On top of an underwater digging boom, a hydraulic cylinder pushes and pulls the inner boom with up to 100 kN. It hangs in two trunnion blocks, and this part joins those blocks to the boom. Measured from the boom's flat top, which is 380 mm wide, the trunnion axis lies 110 mm up and the blocks' feet stand 25 mm up. Each foot is 40 mm thick, 204 mm long over its lowest 12 mm, and centred 90 mm to one side of the boom's middle. Two M20 screws per block, 80 mm ahead of and behind the axis, reach 20 mm below the feet. Sand and water get everywhere, and the blocks must come off for service. Four are needed a year.

The thrust reverses with every stroke, so the screws should clamp and not carry it. A recess 10 mm deep and 204.2 mm long takes the feet with 0.2 mm of play. Its end walls see 100 kN on 2 × 40 × 10 mm, or 125 MPa, which S355 bears.

The recess runs across the whole width, so one milling cut makes both seats and they line up. It leaves a 25 mm floor, which sets the feet's height and gives the M20 screws 20 mm of thread. The thrust also tips the blocks: 100 kN × 85 mm over 182 mm puts about 23 kN on each far screw, well within an M20.

The blank is flame-cut from plate, 250 × 376 × 35 mm, and welded to the boom; 376 mm stays on the flat between the rounded corners. Four 6.6 mm holes in the end ribs hold it on the mill.

CAD program (build123d, mm):

```python
"""Trunnion bed."""

from collections import namedtuple
from build123d import *

Pillow = namedtuple("Pillow", "trunnion bore foot tenon")
CLEAR = {4: 4.5, 6: 6.6, 8: 9, 10: 11, 12: 13.5, 16: 17.5, 20: 22, 24: 26}  # ISO 273
HEAVY = 25
HOLDING_HOLE = CLEAR[6]


def grid(xs, ys):
    return [(x, y) for x in xs for y in ys]


def pm(value):
    return -value, value


RECESS = 10
RECESS_PLAY = 0.2
BOOM_HALF = 225
BOOM_HIGH = 650
BOOM_T = 10
BOOM_BEND = 25
TELE_Z = 760
BLOCK_Y = 70
BLOCK_T = 40
BED_L = 250
BLOCK_BOLTS = pm(80)
TELE_PILLOW = Pillow(50, 60, TELE_Z - BOOM_HIGH - HEAVY, 204)


def shape(*points):
    Polygon(*points, align=None)


def pierce(d, *places):
    with Locations(*places):
        Circle(d / 2, mode=Mode.SUBTRACT)


def block(x, y, z, mode=Mode.ADD):
    with Locations((x[0], y[0], z[0])):
        Box(x[1] - x[0], y[1] - y[0], z[1] - z[0], align=Align.MIN, mode=mode)


def oblong(x, y, t, *patterns):
    """A plate from x[0] to x[1] and y[0] to y[1], with patterns of holes: (diameter, places)."""
    with BuildPart() as plate:
        with BuildSketch():
            shape((x[0], y[0]), (x[1], y[0]), (x[1], y[1]), (x[0], y[1]))
            for d, places in patterns:
                pierce(d, *places)
        extrude(amount=t)
    return plate.part


BED_HALF = BOOM_HALF - BOOM_BEND - BOOM_T - 2
BED_HOLDS = grid(pm(114), pm(150))  # holding holes

with BuildPart() as bed:
    add(oblong(pm(BED_L / 2), pm(BED_HALF), HEAVY + RECESS, (20, grid(BLOCK_BOLTS, pm(BLOCK_Y + BLOCK_T / 2))), (HOLDING_HOLE, BED_HOLDS)))
    block(pm((TELE_PILLOW.tenon + RECESS_PLAY) / 2), pm(BED_HALF), (HEAVY, HEAVY + RECESS), Mode.SUBTRACT)

result = bed.part
```
